- End cap of a turning conveyor drum: it carries the shell on a bearing and closes the oil space. Depths run inward from a plane 5 mm outside the shell's end.
- Shell: bore 108.00 mm, with a shoulder at depth 27.
- Bearing 25 × 52 × 15 at depth 16 to 31, outer ring held both ways. Load 2,275 N, fixed in direction while the cap turns.
- Lip seal, 42 mm outside, at depth 7 to 14; labyrinth ring, 47.07 mm outside, at depth 0 to 6. Both go in from outside.
- Fixed parts inside: a 39 mm hub reaches out to depth 37, the rest stays behind depth 45.
- Oil is filled and drained here through two M8 × 1 plugs with 12 mm heads, 3 mm high on 1 mm sealing rings, which must not stand out.
- Up to 95 °C; salt water and jets outside.
- 3,000 a year.

The cap has a thick hub and faces salt water, so it is gravity die-cast in A356, which casts sound in thick sections and has no copper to speed corrosion. All seats are then turned.

The load stands still while the cap turns, so the bearing's outer ring would creep if loose. Its seat is 51.94 mm, 0.06 tight. At 95 °C the aluminium has gained 52 × 11e-6 × 75 = 0.04 mm on the ring, which leaves 0.02 at nominal sizes. A seat 0.01 over and a ring 0.013 under, both within tolerance, use that up, so anaerobic adhesive secures the ring as well. A shoulder at depth 16 and a circlip groove at 31 hold it.

Seal and labyrinth ring get stepped bores, open to the outside, each with its own shoulder. The rim is 108.07 mm across and tapers over its last 1.5 mm to enter the shell.

The end wall follows the raised face and is about 5 mm thick throughout. Two ports lie opposite each other, 32 mm from the axis, with 15 mm bosses inside for thread length. Their 12.5 mm sinks, 4 mm deep, hide the plug heads.

The part in build123d (millimetres):

```python
"""Rear housing."""

from math import cos, radians, sin, tan
from build123d import *
from build123d.topology import topo_explore_connected_faces

RIM_D = 108
BOSS_D, BOSS_H, LAND_D, LAND_H = 83, 5, 100, 0.4  # raised face of the end housings, and the land round it
MAZE_D = 47
MAZE_L = 6
PLUG_CIRCLE, PLUG_D, PLUG_SINK_D, PLUG_SINK = 64, 8, 12.5, 4  # ports for DIN 908 M8 x 1
PLUG_BOSS_D, PLUG_BOSS, PLUG_TAP, PLUG_DRILL = 15, 12, 14, 16
SEAL_D = 42
SEAL_W = 7
SEAL_AT = 7
SEAL_STOP = 37
MAIN_AT, HUB_D, HUB_L, WALL, CUP_D = 16, 62, 38.5, 5, 95
REAR_RIM = 27
MAIN = (25, 52, 15)
MAIN_CLIP = (55, 2, 4.7, 6.7, 2.15)
RIM_FIT = 0.07
MAIN_FIT = 0.06
MAIN_SEAT = MAIN[1] - MAIN_FIT
DRAFT = 2
CAST_R = 0.8


def polar(r, angle):
    return r * cos(radians(angle)), r * sin(radians(angle))


def spread(length, draft=DRAFT):
    """What a drafted round gains in diameter over a length."""
    return 2 * abs(length) * tan(radians(draft))


PLUGS = [polar(PLUG_CIRCLE / 2, a) for a in (0, 180)]


def revolved(outline):
    """A round body from its half section: corners are (diameter, z), or (diameter, z, chamfer or fillet, size)."""
    with BuildPart() as body:
        with BuildSketch(Plane.XZ) as section:
            with BuildLine():
                Polyline([(d / 2, z) for d, z, *_ in outline], close=True)
            make_face()
            for d, z, *corner in outline:
                if corner:
                    corner[0](section.vertices().sort_by_distance((d / 2, z))[0], corner[1])
        revolve(axis=Axis.Z)
    return body.part


def tube(bore, d, z0, z1, edge=0):
    corner = (chamfer, edge) if edge else ()
    return revolved([(bore, z0, *corner), (d, z0, *corner), (d, z1, *corner), (bore, z1, *corner)])


def rod(d, z0, z1):
    return tube(0, d, z0, z1)


def boss(d, tip, root, draft=DRAFT):
    return revolved([(0, tip), (d, tip), (d + spread(tip - root, draft), root), (0, root)])


def inside_corners(part):
    return ShapeList(edge for edge in part.edges() if len(topo_explore_connected_faces(edge)) == 2 and edge.is_interior)


def tapped(d, pitch, tap, drill):
    """A blind thread along +z, with its core hole and the drill's point."""
    return revolved([(0, 0), (d, 0), (d, tap), (d - pitch, tap), (d - pitch, drill), (0, drill + (d - pitch) / 2 * tan(radians(20)))])


def groove(clip, seat_d, z, way=1):
    return tube(*sorted((clip[0], seat_d)), z, z + way * clip[4])


HOUSING_FACE = [(BOSS_D, 0, chamfer, 0.5), (BOSS_D, BOSS_H - LAND_H, fillet, 0.5), (LAND_D, BOSS_H - LAND_H), (LAND_D + 2 * LAND_H, BOSS_H)]
HOUSING_BORE = [(MAIN_SEAT, HUB_L, chamfer, 0.8), (MAIN_SEAT, MAIN_AT), (SEAL_STOP, MAIN_AT)]
SEAL_BORE = [(SEAL_STOP, SEAL_AT + SEAL_W), (SEAL_D, SEAL_AT + SEAL_W), (SEAL_D, SEAL_AT), (SEAL_D + 0.7, MAZE_L), (MAZE_D, MAZE_L), (MAZE_D, 0, chamfer, 0.4)]
HOUSING_CUP = [(CUP_D, BOSS_H + WALL, fillet, 2), (BOSS_D - 2 * WALL + 1, BOSS_H + WALL, fillet, 1.5), (BOSS_D - 2 * WALL, WALL, fillet, 1.5),
               (HUB_D + spread(HUB_L - WALL), WALL, fillet, 1.5)]


def cup_d(depth):
    return CUP_D + spread(depth - BOSS_H - WALL, 1.5)


def housing_rim(rim):
    return [(RIM_D + RIM_FIT, BOSS_H, chamfer, 0.2), (RIM_D + RIM_FIT, rim - 1.5), (RIM_D - 0.7, rim)]


def end_housing(rim):
    with BuildPart() as housing:
        add(revolved(HOUSING_FACE + housing_rim(rim) + [(cup_d(rim), rim)] + HOUSING_CUP + [(HUB_D, HUB_L)] + HOUSING_BORE + SEAL_BORE))
        add(groove(MAIN_CLIP, MAIN_SEAT, MAIN_AT + MAIN[2]), mode=Mode.SUBTRACT)
    return housing.part


def with_plug_bosses(cup):
    with BuildPart() as housing:
        add(cup)
        with Locations(PLUGS):
            add(boss(PLUG_BOSS_D, PLUG_BOSS, PLUG_SINK, 4))
        fillet(inside_corners(housing.part).filter_by(lambda edge: edge.bounding_box().size.Y < 2 * PLUG_BOSS_D), CAST_R)
    return housing.part


with BuildPart() as housing:
    add(with_plug_bosses(end_housing(REAR_RIM)))
    with Locations(PLUGS):
        add(rod(PLUG_SINK_D, 0, PLUG_SINK), mode=Mode.SUBTRACT)
        add(tapped(PLUG_D, 1, PLUG_TAP, PLUG_DRILL), mode=Mode.SUBTRACT)

result = housing.part
```
